A hydraulic valve block has to show its type and pressure rating for life.

- Place: a milled flat on the iron block's side, 64 by 22 mm.
- Held by two grooved pins on the flat's long centre line, 27 mm either side of its middle. Each is 2.15 mm over its ridges and 5 mm long under a 3.5 mm head, and at least 4 mm must sit in the iron.
- Leave at least 45 by 15 mm clear for text between the pin heads.
- Oily workshop air, up to 80 °C. Fitters handle the block by hand, so no sharp corners.
- 20,000 a year.

Nothing loads this part, so it only has to last, lie flat and be quick to make. Aluminium 5052-H32 strip, 0.5 mm thick, resists the oily air without plating. A compound die pierces both holes and blanks the outline in one stroke, which suits 20,000 a year.

At 60 by 20 mm the plate stays 2 mm inside the flat at each end and 1 mm at each side. The corners have a 2 mm radius for the fitters' hands.

The holes are 2.3 mm, so the ridged pins pass freely, and each head still overlaps the rim by 0.6 mm all round. With 0.5 mm of plate under the head, 4.5 mm of pin is left in the iron. The holes' edges lie 1.85 mm from the plate's ends. Between the heads, 50 by 20 mm is free for text, which is still to be added.

The model, in OpenSCAD:

```openscad
// Nameplate.

$fn = 96;

plate_l = 60;
plate_w = 20;
plate_t = 0.5;
plate_r = 2;
plate_hole = 2.3;
stud_pitch = 54;

eps = 0.01;

module plate() {
    difference() {
        linear_extrude(plate_t)
            offset(r = plate_r)
                square([plate_l - 2 * plate_r, plate_w - 2 * plate_r], center = true);

        for (x = [-stud_pitch / 2, stud_pitch / 2])
            translate([x, 0, -eps])
                cylinder(d = plate_hole, h = plate_t + 2 * eps);
    }
}

plate();
```
